On our welding robot the supply lines for the wire feeder hang from the turret below a motor. Please design what holds them there.

Datum: midway between two M8 tapped holes in a vertical cast pad; x forward, y out from the pad, z up. The holes are at x ±16. The pad is 66 wide and ends 16 below the datum. A DIN 3015 pipe clamp for a 48 mm conduit hangs under a level face at z −34, on two M6 screws at (−22, 90.5) and (22, 41.5). A hose clip hangs from the same face on an M6 screw at (−26, 122). The motor's underside is at z +55.

The swinging lines pull with up to 100 N in any direction at the conduit's centre, 33 below that face. There is weld spatter and grinding dust. We need 400 a year.

Two faces at right angles, one against the pad and one over the clamp, make this an angle. I cut it from 6 mm S235 and bend it once: 80 wide, 134 out and 48 up. It tops out 41 mm below the motor.

The thickness comes from the threads. The clamp and clip screws go straight into the sheet, and 6 mm gives an M6 six turns, so no nuts are needed. Strength is then ample. The worst oblique pull has a 94 mm lever, so 9.4 N m acts at the bolt line. Less its two 9 mm holes, the section modulus there is 372 mm³, and the stress is 25 MPa.

The front outer corner is cut off on a slant, as nothing is fixed there. The blank is tumbled to take the edges off near hoses, then zinc plated.

The part in CadQuery (millimetres):

```python
"""Dress bracket. Its origin lies 34 below the brief's datum, on the pad's face and level with the face over the clamp.
HORN and the screw places are given in the robot's frame, where this origin is at (70, 122, 296)."""

import cadquery as cq

CLEARANCE = {3: 3.4, 4: 4.5, 5: 5.5, 6: 6.6, 8: 9, 10: 11}
CONDUIT = 48
BLOCKS = {CONDUIT: (86, 66, 66, 52, 60)}
HORN = (70, 122, 348)
DRESS_SHEET, DRESS_UP, DRESS_HALF, DRESS_OUT = 6, 48, 40, 134
DRESS_LEVEL = 296
DRESS_TURN = 42
DRESS_PLACE = cq.Vector(HORN[0], HORN[1], DRESS_LEVEL)
DRESS_FLAT = [
    (-DRESS_HALF, 2 * DRESS_SHEET),
    (-DRESS_HALF, DRESS_OUT),
    (-10, DRESS_OUT),
    (DRESS_HALF, 70),
    (DRESS_HALF, 2 * DRESS_SHEET),
]

flat = (
    cq.Workplane("XY")
    .polyline(DRESS_FLAT)
    .close()
    .extrude(DRESS_SHEET)
    .edges("|Z and >Y")
    .fillet(12)
    .edges(cq.selectors.NearestToPointSelector((DRESS_HALF, 70, DRESS_SHEET / 2)))
    .fillet(20)
)

t = DRESS_SHEET
bent_up = (
    cq.Workplane("YZ", origin=(-DRESS_HALF, 0, 0))
    .polyline([(2 * t + 1, 0), (2 * t + 1, t), (t, t), (t, DRESS_UP), (0, DRESS_UP), (0, 0)])
    .close()
    .extrude(2 * DRESS_HALF)
    .edges(cq.selectors.NearestToPointSelector((0, t, t)))
    .fillet(t)
    .edges(cq.selectors.NearestToPointSelector((0, 0, 0)))
    .fillet(2 * t)
)

horn_screws = (
    cq.Workplane("XZ", origin=(HORN[0], HORN[1], 330))
    .pushPoints([(-16, 0), (16, 0)])
    .circle(CLEARANCE[8] / 2)
    .extrude(-DRESS_SHEET)
)

# under the J2 motor
hanger_screws = (
    cq.Workplane("XY", origin=(HORN[0], 188, DRESS_LEVEL))
    .polarArray(BLOCKS[CONDUIT][2] / 2, 90 + DRESS_TURN, 360, 2)
    .circle(6 / 2)
    .extrude(DRESS_SHEET)
)

hose_clip_screw = (
    cq.Workplane("XY", origin=(HORN[0] - 26, 244, DRESS_LEVEL))
    .circle(6 / 2)
    .extrude(DRESS_SHEET)
)

bracket = flat.union(bent_up)
for screws in (horn_screws, hanger_screws, hose_clip_screw):
    bracket = bracket.cut(screws.translate(-DRESS_PLACE))

result = bracket
```
